Ten cables and tubes enter a robot's elbow through a conduit. One piece has to hold the conduit's fitting and press a rubber plug tight round the lines. The datum is the machined face of the elbow, 88 mm across.

- A bore in that face is 52 mm across and 17 mm deep. It ends at a shoulder round a 40 mm hole.
- The rubber plug lies on the shoulder. It is 14 mm thick and grips when squeezed to 12 mm, which takes up to 2 kN.
- Four M4 threads lie on a 70 mm circle, the first at 20°.
- The conduit fitting has an M40 x 1.5 thread, 12 mm long, and a hexagon 46 mm across the flats.
- The conduit tugs and bends at every move.
- Dry workshop, visible from outside.
- Make 400 a year.

Every surface that matters is round and on one axis, so the piece is turned from 6061-T6 bar, drilled and anodised black.

A spigot 5 mm long reaches into the 17 mm bore and leaves the rubber its 12 mm. At 51.9 mm it has 0.1 mm of play, which centres the conduit on the plug. The flange meets the elbow's face, so the squeeze doesn't depend on how hard the screws are turned.

The flange is 84 mm across and 5 mm thick, and four M4 screws hold it. At about 3 kN each, they have plenty over the rubber's 2 kN.

That flange is too thin for the fitting's thread. A boss, 54 mm across, rises to 8 mm, so with the spigot there is 13 mm for the 12 mm thread, which stops short of the rubber. The boss also carries the hexagon's corners, 53 mm across.

The model, in build123d:

```python
"""Gland plate."""

import math
from dataclasses import dataclass, replace
from build123d import *

LEAD_IN = 0.8
EDGE = 0.5
TUBE_PLAY = 0.1
PITCH = {3: 0.5, 4: 0.7, 5: 0.8, 6: 1, 8: 1.25, 10: 1.5, 12: 1.75, 14: 2}
TAP_DRILL = {3: 2.5, 4: 3.3, 5: 4.2, 6: 5, 8: 6.8, 10: 8.5, 12: 10.2, 14: 12}
CLEARANCE = {3: 3.4, 4: 4.5, 5: 5.5, 6: 6.6, 8: 9, 10: 11, 12: 13.5, 14: 15.5}
COUNTERBORE = {3: 6.5, 4: 8, 5: 10, 6: 11, 8: 15, 10: 18, 12: 20, 14: 24}


def facing(way, x=0, y=0, z=0):
    """A place whose z looks along one of the link's axes."""
    turn = {"+X": Rot(0, 90, 0), "-X": Rot(0, -90, 0), "+Y": Rot(-90, 0, 0), "-Y": Rot(90, 0, 0), "+Z": Rot(0, 0, 0), "-Z": Rot(180, 0, 0)}
    return Pos(x, y, z) * turn[way]


OVER = facing("-Z")


def polar(r, angle):
    return r * math.cos(math.radians(angle)), r * math.sin(math.radians(angle))


def circle_of(pcd, count, start=0):
    return [polar(pcd / 2, start + 360 * k / count) for k in range(count)]


@dataclass(frozen=True)
class Bolts:
    """A set of screws. place lies on the face that is tapped and looks toward the heads; grip is what they clamp."""

    d: int
    length: int
    grip: float
    points: list
    place: Location
    through: float = 0  # the wall, where the thread runs right through it
    passage: float = 0  # how far the drill goes on, under a grease plug
    kind: str = "ISO4762"
    fine: float = 0  # the pitch, where it is not the coarse one
    washer: float = 0  # under each head: a lock washer where the grip is too short to keep the preload, or a plain one on a slot
    flat: bool = False  # drilled with a flat bottom, where a point would come too near a room behind it

    def on(self, place):
        return replace(self, place=place * self.place)

    @property
    def pitch(self):
        return self.fine or PITCH[self.d]

    @property
    def core(self):
        return self.d - self.fine if self.fine else TAP_DRILL[self.d]

    @property
    def thread(self):
        return self.through or math.ceil(self.length - self.grip - self.washer + 1.6 * self.pitch)

    @property
    def drilled(self):
        return self.through or self.passage or math.ceil(self.thread + 2 * self.pitch)

    @property
    def heads(self):
        return [self.place * Pos(x, y, self.grip + self.washer) for x, y in self.points]


@dataclass(frozen=True)
class Bore:
    """A machined round seat. place lies in its mouth and looks out; rough is its size as cast."""

    place: Location
    d: float
    depth: float
    rough: float = 0
    lead: float = LEAD_IN

    @property
    def far_side(self):
        """The same seat, where it runs through, as seen from its other end."""
        return replace(self, place=self.place * Pos(0, 0, -self.depth) * OVER, lead=0)


GROMMET_T = 14
GROMMET_GRIP = 2
FITTING_THREAD = (40, 1.5)
GLAND_PLACE, GLAND_D, GLAND_T, GLAND_BOSS = facing("-Y", 58, -86, 160), 84, 5, (54, 8)  # the boss for the fitting's thread: diameter, top
GLAND_BOLTS = Bolts(4, 12, GLAND_T, circle_of(70, 4, 20), Pos())
GLAND_SPIGOT = 5
GLAND_HOLE = 40
GLAND_SEAT = Bore(GLAND_PLACE, 52, GLAND_SPIGOT + GROMMET_T - GROMMET_GRIP, GLAND_HOLE)
GLAND = [(FITTING_THREAD[0] / 2, -GLAND_SPIGOT), ((GLAND_SEAT.d - TUBE_PLAY) / 2, -GLAND_SPIGOT), ((GLAND_SEAT.d - TUBE_PLAY) / 2, 0), (GLAND_D / 2, 0), (GLAND_D / 2, GLAND_T),
         (GLAND_BOSS[0] / 2, GLAND_T), (GLAND_BOSS[0] / 2, GLAND_BOSS[1]), (FITTING_THREAD[0] / 2, GLAND_BOSS[1])]
CUT = Mode.SUBTRACT


def polygon(points):
    return Face(Wire.make_polygon(points))


def turned(profile, place=Location(), mode=Mode.ADD):
    """A profile of (radius, z) points, or its face, revolved about the place's z."""
    face = profile if isinstance(profile, Face) else polygon(profile)
    revolve(place * Plane.XZ.location * face, Axis(place.position, Plane(place).z_dir), mode=mode)


def bevelled(profile, size=EDGE):
    """A turned profile, given anticlockwise, with its outside corners chamfered."""
    points, out = [Vector(p) for p in profile], []
    for a, b, c in zip(points[-1:] + points, points, points[1:] + points[:1]):
        cut = min(size, 0.4 * (a - b).length, 0.4 * (c - b).length)
        out += [b + (a - b).normalized() * cut, b + (c - b).normalized() * cut] if (b - a).cross(c - b).Z > 0 else [b]
    return [(p.X, p.Y) for p in out]


def holes(profile, place, points, mode=CUT):
    """Copies of one revolved hole."""
    cutter = Solid.revolve(Plane.XZ * polygon(profile), 360, Axis.Z)
    add([place * Pos(x, y) * cutter for x, y in points], mode=mode)


def cleared(bolts, sink=0, d=None):
    """Clearance holes, and a counterbore that far above the seat of each head."""
    r, wide = CLEARANCE[bolts.d] / 2, (d or COUNTERBORE[bolts.d]) / 2
    top = [(wide, bolts.grip), (wide, bolts.grip + sink)] * bool(sink)
    holes([(0, 0), (r, 0), (r, bolts.grip), *top, (0, bolts.grip + sink)], bolts.place, bolts.points)


def lathe_piece(profile, *cleared_for, edge=EDGE):
    with BuildPart() as piece:
        turned(bevelled(profile, edge))
        for bolts, sink in cleared_for:
            cleared(bolts, sink)
    return piece.part


result = lathe_piece(GLAND, (GLAND_BOLTS, 0))
```
